The outward half of a toy robot's left shin joins a rigid knee to an ankle on which the foot rocks ±10°; each leg carries up to about 30 N, and 100,000 are made a year. Take the ankle axis on the leg's joint plane as origin: the foot's bearing face is 33 mm out, on a 3 mm pin that ends 39.25 out, under a round cap with a 6 mm peg 3 long; the shoe's top is 18 below the axis there and rises to 7 above it 35 ahead; across its instep lies a 9 mm bar, 33 ahead and 11 above the axis, that reaches 16 out. The thigh closes over the top with a 9 mm post at 74 up, ending 18.5 out under a wall 21.9 out, and a 5.4 mm peg at 87 up, 2 ahead, ending 13 out; the inner half brings 2.6 mm screws at 52 up, 8 behind, and 23 up, 16 behind, and a link and two wires pass inside.

Starting at the ankle, a post ends 0.15 mm from the foot's bearing face. It carries the pin over about 5.3 mm, so half the leg's load, 15 N, gives 15 / (3 x 5.3) = 0.94 MPa, which plain ABS carries. The foot rocks on the pin, which sits closely in this bore, 3.05 mm wide at its inner end. Outside, a 30 mm disc gives the cap its seat 42.5 out, and the cap shuts the pin in.

The lower edge is cut away to clear the rocking shoe: it stays high in front, where the shoe rises, and drops behind. Only the ankle disc and a narrow margin round it reach lower.

At the knee two holes, 9.2 and 5.65 mm, fit over the thigh's post and peg. Being two, they stop the shin from turning.

The part is moulded ABS, 1.6 mm thick and hollow for the link and wires. Its two 5.4 mm screw bosses end 6 and 14 out from the joint plane. A collar and a front plate stand 1.6 mm proud.

CAD program (CadQuery, mm):

```python
"""Left shin outer.

Drawn on the joint plane, z = 0, with z outward, x to the back and y up from the ground: the ankle's axis lies at y = 38.
"""

import math
import cadquery as cq

WALL = 1.6
DRAFT = 0.6
PLAY = 0.15
TALL = 60  # taller than any half shell
PILOT = 2.0
BOSS_D = 5.4
LEAD = 0.4  # lead-in of a bore or socket
KNEE_Z = 112
ANKLE_Z = 38
LEG_X = 50
FOOT_X = 55
PIN_D = 3
KNEE_SEAT = 23.5
KNEE_POST, KNEE_PEG, KNEE_PEG_AT = 9, 5.4, (-2, 125)  # these two lock the shin in the thigh
SHIN = [(16, -28, 24, 40, 30, 0.75), (42, -28, 27, 41, 30.5, 0.75), (57, -26, 29, 40.5, 30, 0.72), (73, -24, 27, 34, 28.5, 0.7), (88, -25, 22, 25, 26.5, 0.68), (100, -27, 19, 20.3, 25.5, 0.7), (112, -24, 16, 17.5, 23, 0.76), (135, -21.5, 15, 15.5, 23, 0.76)]
SHIN_TOP = 131
SHIN_HEM = [(-45, 60), (-24, 58, 4), (-13, 40), (14, 30), (45, 34)]
SHIN_COLLAR = [(-40, 97), (-13, 97, 1), (-16, 106, 1), (-40, 107)]
SHIN_PLATE = [(62.5, 0), (62.8, 16), (76, 10.5, 20), (92.7, 15), (93, 0)]  # height, half width
ANKLE_D = 30
ANKLE_SEAT = 42.5
CAP_PEG = 6
SHIN_SCREWS = [(8, 90, 6), (16, 61, 14)]
TOWER_W = 27


def tan(degrees):
    return math.tan(math.radians(degrees))


def outline(corners, z=0, inset=0):
    """A closed wire of lines and corner arcs, moved in by inset."""
    points = [cq.Vector(c[0], c[1], z) for c in corners]
    turn = math.copysign(1, sum(p.cross(q).z for p, q in zip(points, points[1:] + points[:1])))
    bends = []
    for before, p, after, corner in zip(points[-1:] + points, points, points[1:] + points[:1], corners):
        a, b = (p - before).normalized(), (after - p).normalized()
        p = p + cq.Vector(-a.y - b.y, a.x + b.x, 0) * (turn * inset / (1 + a.dot(b)))
        if len(corner) > 2:
            r = max(corner[2] - inset * math.copysign(1, a.cross(b).z * turn), 0.2)
            half = math.acos(a.dot(b)) / 2
            bends.append((p - a * (r * math.tan(half)), p + (b - a).normalized() * (r * (1 / math.cos(half) - 1)), p + b * (r * math.tan(half))))
        else:
            bends.append((p,))
    edges = []
    for bend, following in zip(bends, bends[1:] + bends[:1]):
        if len(bend) > 1:
            edges.append(cq.Edge.makeThreePointArc(*bend))
        edges.append(cq.Edge.makeLine(bend[-1], following[0]))
    return cq.Wire.assembleEdges(edges)


def prism(corners, z0, z1, draft=DRAFT):
    """An outline at z0 that narrows toward z1; a negative draft widens it."""
    wires = [outline(corners, z0), outline(corners, z1, abs(z1 - z0) * tan(draft))]
    return cq.Workplane(obj=cq.Solid.makeLoft(wires, True))


def peg(x, y, d, z0, z1, draft=DRAFT):
    """A round post, d across at z0, that narrows toward z1."""
    h = abs(z1 - z0)
    base, way = cq.Vector(x, y, z0), cq.Vector(0, 0, math.copysign(1, z1 - z0))
    if draft:
        post = cq.Solid.makeCone(d / 2, d / 2 - h * tan(draft), h, base, way)
    else:
        post = cq.Solid.makeCylinder(d / 2, h, base, way)
    return cq.Workplane(obj=post)


def lead_in(x, y, d, z, size=LEAD):
    """The chamfer at the mouth of a bore that runs up from z."""
    return peg(x, y, d + 2 * size + 0.2, z - 0.1, z + size + 0.1, 45)


def tube(x, y, d, bore, z0, grip=0):
    """A hollow post with its free end at z0; its tapered bore has its size grip further in."""
    return (
        peg(x, y, d, z0, TALL, -DRAFT)
        .cut(peg(x, y, bore + 2 * (grip + 1) * tan(DRAFT), z0 - 1, TALL + 1))
        .cut(lead_in(x, y, bore, z0))
    )


def section(y, a0, a1, height, full, crown, foot, lean):
    """Half a cross-section, from a1 over the crown to a0. Fullness 0.55 is an ellipse, 1 nearly square."""
    rise = height - foot
    lean = min(lean * rise, 0.2 * (a1 - a0))
    net = [(a1, foot), (a1 - lean * full, foot + rise * full), (crown + (a1 - lean - crown) * full, height),
           (crown + (a0 + lean - crown) * full, height), (a0 + lean * full, foot + rise * full), (a0, foot)]
    p = [cq.Vector(x, y, z) for x, z in net]
    arch = cq.Edge.makeSpline(
        [p[0], (p[2] + p[3]) * 0.5, p[5]],
        tangents=[(p[1] - p[0]) * 3, (p[3] - p[2]) * 1.5, (p[5] - p[4]) * 3],
        parameters=[0.0, 1.0, 2.0],
        scale=False,
    )
    return cq.Wire.assembleEdges([arch, cq.Edge.makeLine(p[5], p[0])])


def even(rows, count):
    """Rows at even steps, on curves that pass through the given ones and never overshoot them."""
    steps = [math.hypot(b[0] - a[0], max(abs(v - u) for u, v in zip(a[1:4], b[1:4]))) for a, b in zip(rows, rows[1:])]
    rates = [[(v - u) / h for u, v in zip(a, b)] for a, b, h in zip(rows, rows[1:], steps)]
    slopes = [rates[0], *([2 * p * q / (p + q) if p * q > 0 else 0 for p, q in zip(a, b)] for a, b in zip(rates, rates[1:])), rates[-1]]
    out = []
    for i in range(count):
        s, k = i * sum(steps) / (count - 1), 0
        while k < len(steps) - 1 and s > steps[k]:
            s, k = s - steps[k], k + 1
        t, h = s / steps[k], steps[k]
        out.append([(1 + 2 * t) * (1 - t) ** 2 * a + t * (1 - t) ** 2 * h * p + t * t * (3 - 2 * t) * b + t * t * (t - 1) * h * q
                    for a, b, p, q in zip(rows[k], rows[k + 1], slopes[k], slopes[k + 1])])
    return out


def shin_body(inset=0, count=20):
    """The outer half of the sculpted body, moved in by inset. An inset body reaches 1 past the parting."""
    rows = even([(y, x0, x1, height, full, (x0 + x1) / 2) for y, x0, x1, height, _, full in SHIN], count)
    sections = []
    for k, (y, a0, a1, height, full, crown) in enumerate(rows):
        before, after = rows[max(k - 1, 0)], rows[min(k + 1, count - 1)]
        rates = [(after[i] - before[i]) / (after[0] - before[0]) for i in (1, 2, 3)]
        d0, d1, dz = (inset * math.hypot(1, rate) for rate in rates)
        lean = tan(1.2) * min(math.hypot(1, max(map(abs, rates[:2]))), 4)
        sections.append(section(y, a0 + d0, a1 - d1, height - dz, full, crown, -1 if inset else 0, lean))
    return cq.Workplane(obj=cq.Solid.makeLoft(sections))


def shin_skin(t):
    return (
        shin_body(t)
        .union(peg(0, ANKLE_Z, ANKLE_D - 2 * t, ANKLE_SEAT - t, 15, -DRAFT))
        .union(peg(0, KNEE_Z, 15 - 2 * t, KNEE_SEAT - WALL - PLAY - t, 10, -DRAFT))
    )


# Panels that stand out as far as the given surface
surface = shin_body(-1.6)
collar = surface.intersect(prism(SHIN_COLLAR, 0, TALL))
plate = (
    cq.Workplane("YZ", origin=(-40, 0, 0))
    .polyline([corner[:2] for corner in SHIN_PLATE])
    .close()
    .extrude(30)
    .edges(cq.selectors.NearestToPointSelector((-25, *SHIN_PLATE[2][:2])))
    .fillet(SHIN_PLATE[2][2])
    .intersect(surface)
)

# Ribs and bosses end within the middle of the wall
posts = peg(0, ANKLE_Z, 8.6, TOWER_W + 1 + PLAY + FOOT_X - LEG_X, TALL, -DRAFT)
for x, y, level in SHIN_SCREWS:
    posts = posts.union(tube(x, y, BOSS_D, PILOT, level, 3))
posts = posts.intersect(shin_skin(WALL / 2))

hem = prism([*SHIN_HEM, (45, 0), (-45, 0)], -1, TALL, -DRAFT).cut(peg(0, ANKLE_Z, ANKLE_D + 4.6, -2, TALL + 1))
top = prism([(-40, SHIN_TOP), (40, SHIN_TOP), (40, 150), (-40, 150)], -1, TALL, -DRAFT)

result = (
    shin_skin(0)
    .union(collar)
    .union(plate)
    .cut(shin_skin(WALL))
    .union(posts)
    .cut(hem)
    .cut(top)
    .cut(peg(0, ANKLE_Z, PIN_D + 0.05, ANKLE_SEAT - 10, TALL, -DRAFT))
    .cut(peg(0, ANKLE_Z, CAP_PEG + 0.03, ANKLE_SEAT - 4, TALL, -DRAFT))
    .cut(peg(0, KNEE_Z, KNEE_POST + 0.2, 14, TALL, 0))
    .cut(peg(*KNEE_PEG_AT, KNEE_PEG + 0.25, 10, TALL, 0))
)
```
